Water must not get under the encoder connector of an IP67 motor.

- The connector's plastic foot has an oval groove, 1.45 mm wide and 1.25 mm deep. Its middle line is two 7.4 mm straights joined by half circles of 2.75 mm radius.
- The foot is screwed down, plastic on metal, on a milled aluminium face. Only two M2 screws hold it, one outside each straight.
- Temperature: −20 to 95 °C, with splashes of oil
- The seal is fitted by hand into the groove from below and must not be pinched at the groove's edge
- Quantity: 100,000 a year

A standard O-ring would have to be bent into this small oval, so the seal is moulded to the groove's own line. Nitrile rubber stands the oil and the temperature range.

The section is upright, 1.0 mm wide and 1.6 mm high. In a 1.25 mm groove it is squeezed by 0.35 mm, or 22%. Its top and bottom are rounded with a 0.45 mm radius, so the contact starts narrow and the two small screws can close the joint.

Rubber hardly changes in volume, so it needs room at the sides. The section is 1.43 mm² and the groove 1.81 mm², a fill of 79%. At rest there is 0.22 mm free on each side, so the ring drops in easily and isn't caught at the groove's edge. But nothing grips it either, and it would fall out of a groove that faces down. So the connector is held upside down while the ring is laid in and the aluminium face is set on it; the two are then turned over together and screwed.

CAD program (CadQuery, mm):

```python
"""Connector gasket."""

import cadquery as cq

PORT_W = 11
PORT_L = 3.6
GASKET_W = 1
GASKET_H = 1.6
GROOVE_R = 2.75


def port_ring(width):
    """A band of that width along the gasket's groove."""
    return (
        cq.Sketch()
        .slot(PORT_W - PORT_L, 2 * GROOVE_R + width)
        .slot(PORT_W - PORT_L, 2 * GROOVE_R - width, mode="s")
    )


gasket = (
    cq.Workplane("XY")
    .workplane(offset=-GASKET_H / 2)
    .placeSketch(port_ring(GASKET_W))
    .extrude(GASKET_H)
    .faces("<Z or >Z")
    .edges()
    .fillet(0.45 * GASKET_W)
)

result = gasket
```
